In a three-plunger fuel pump this ring turns the circling of an eccentric into the stroke of three flat-footed tappets, spaced at 120°, whose 23 mm feet must lie 23 mm from the ring's centre. It rides on a bought bush, 39 mm outside and 25 mm long, pressed into it; its centre runs round a 4.1 mm radius inside a 62 mm chamber, between thrust collars 26 mm apart, while the tappets keep it from turning and slide 4.1 mm to either side. Each tappet presses with up to 8 kN, diesel is the only lubricant, and 100,000 rings are needed a year.

The chamber leaves a radius of 31 − 4.1 = 26.9 mm, so I make the ring 52 mm across, which clears the wall by 0.9 mm. Flats cut 23 mm from the centre are then 24.2 mm wide. With the ring 4.1 mm off to one side, a flat still reaches 8 mm past the tappet's axis, so the load stays well inside it. About 375 mm² remain in contact, or 21 MPa.

The wall is thinnest at the middle of each flat: 23 − 19.5 = 3.5 mm. The width is 25.7 mm, which leaves 0.3 mm between the collars.

Sliding in diesel calls for a hard, smooth face. The ring is turned from 100Cr6 tube, its flats are milled, and it is hardened through to 61 HRC. Bore, end faces and flats are ground afterwards, so they need stock.

The part in CadQuery (millimetres):

```python
"""Polygon ring."""

import cadquery as cq

TOP = 90
CAM_W = 25.7
RING_D, RING_BORE, RING_FLAT = 52, 39, 23

ring = (
    cq.Workplane("XY")
    .circle(RING_D / 2)
    .circle(RING_BORE / 2)
    .extrude(CAM_W / 2, both=True)
    .edges("%CIRCLE")
    .chamfer(0.5)
)

flats = (
    cq.Workplane("XY")
    .polarArray(RING_FLAT + 5, TOP, 360, 3)
    .rect(10, RING_D)
    .extrude(RING_D / 2, both=True)
)

result = ring.cut(flats)
```
